The pivot of a pair of cutting pliers joins two steel levers whose round discs lie face to face.

- Each disc is 17.5 mm across and 5.5 mm thick, 11 mm together. The holes will be machined to suit this part.
- The upper lever is fixed to the pivot; the lower one turns on it through 58°.
- Radial play of the lower lever: 0.02 to 0.05 mm. No end play, yet fastening the pivot must not clamp the joint solid.
- Nothing may stand proud of either outer face.
- Load across the joint: 3.34 kN, passing from one disc to the other at their common face. The levers also tilt and pull on one side of the pivot's lower end, by an estimated 1.7 kN.
- Oiled at assembly, no seal, damp workshops.
- Both outer faces can be reached during assembly.
- Quantity: 100,000 a year.

Fixed in one disc and free in the other, the pivot becomes a stepped rivet. Its 10.5 × 2.2 mm head sinks into the lower disc and leaves 3.3 mm of disc above it. The journal is drawn exactly that long, for no end play. Its shoulder bears on the upper disc and takes most of the setting force, which would otherwise clamp the joint solid. Both lengths scatter in production, and a journal longer than its disc would leave play. Their limits must therefore keep the journal equal or a hair shorter; the tail is spun until the joint drags, and the joint is then worked only until it just holds its own weight.

The journal is 7.47 mm for a 7.5 mm bore. The 6 mm tail is spun into an 8 mm, 90° countersink and ends flush. Shear at the tail, the smallest section, is 3,340 / 28.3 = 118 MPa.

The one-sided pull bends the head, so an R0.6 fillet joins it to the journal; the bore needs a chamfer to clear it. The tail's root and the head's rim have R0.2. The upper disc's hole needs a 0.3 mm chamfer to clear the root, or the shoulder will not seat.

The rivet is cold headed from 23MnB4 wire, which suits the quantity, then ground and nickel plated. Head and journal are hardened for wear; the tail stays soft so that it can be spun.

CAD program (CadQuery, mm):

```python
"""Rivet. As set: the shoulder bears on the upper lever, and the tail fills its countersink."""

import cadquery as cq

HEAD_T = 11
SINK_D = 8
RIVET_HEAD_D, RIVET_HEAD_H, BORE_D, TAIL_D = 10.5, 2.2, 7.5, 6
RUN_PLAY = 0.03
RIVET_R = 0.2
UNDER_HEAD_R = 0.6

top, seat = HEAD_T / 2, RIVET_HEAD_H - HEAD_T / 2
head, journal, tail = RIVET_HEAD_D / 2, (BORE_D - RUN_PLAY) / 2, TAIL_D / 2

profile = (
    cq.Sketch()
    .polygon([(0, -top), (head, -top), (head, seat), (journal, seat), (journal, 0), (tail, 0),
              (tail, top + tail - SINK_D / 2), (SINK_D / 2, top), (0, top), (0, -top)])
    .vertices(cq.selectors.NearestToPointSelector((journal, seat, 0)))
    .fillet(UNDER_HEAD_R)
    .reset()
    .vertices(">X")
    .fillet(RIVET_R)
    .reset()
    .vertices(cq.selectors.NearestToPointSelector((tail, 0, 0)))
    .fillet(RIVET_R)
    .reset()
)

result = cq.Workplane("XZ").placeSketch(profile).revolve(360, (0, 0, 0), (0, 1, 0))
```
